Design the plate that shows the rating of an electric chain hoist for 3,000 kg. It sits on the front of the hoist's control cover, where people on the floor look for it.

- The cover's front is a flat, painted aluminium face 230 mm wide and 157 mm high, with corners of R24. Beyond its edge the cover curves away.
- The plate must stay on the flat and leave some of it visible all round.
- The switchgear lies behind this wall, and the enclosure is IP55: the wall may not be pierced.
- The plate carries no load, but is hosed down and exposed to dust and oil mist. It must stay legible for the life of the hoist.
- The lettering should be as large as the face allows.
- We need 3,000 a year.

Large lettering on a face that may not be drilled calls for a thin plate that is glued on and nearly fills the flat.

The plate is 225 x 144 mm. On the 230 mm wide face that leaves 2.5 mm at each side, and 13 mm of height to share between top and bottom. It therefore ends before the cover curves away, where a flat plate would lift at its edge. Its corners are R23, close to the face's own R24, so its outline follows the face's.

There are no holes: adhesive over the whole back holds it, and the wall stays tight.

The material is aluminium 5052-H32, 0.5 mm thick. It has only its own weight to carry, and a thin edge gives a water jet or a glove little to catch. Brushing takes the burr off the cut edges, and anodising protects the surface against water and oil. The rating, 3,000 kg, runs across the plate's width. It is printed in black into the anodised layer before that is sealed: ink on top of it would wear off with hosing and wiping. The print has no thickness, so the program draws only the blank.

A laser cuts the outline, since 3,000 a year don't justify a press tool.

CAD program (OpenSCAD, mm):

```openscad
// Rating plate. Its lettering has no thickness: it is printed into the anodised layer before sealing.

$fn = 192;

PLATE_W = 225;
PLATE_H = 144;
PLATE_R = 23;
PLATE_T = 0.5;

module rounded(size, r) {
    offset(r = r)
        square([size[0] - 2 * r, size[1] - 2 * r], center = true);
}

linear_extrude(height = PLATE_T)
    rounded([PLATE_W, PLATE_H], PLATE_R);
```
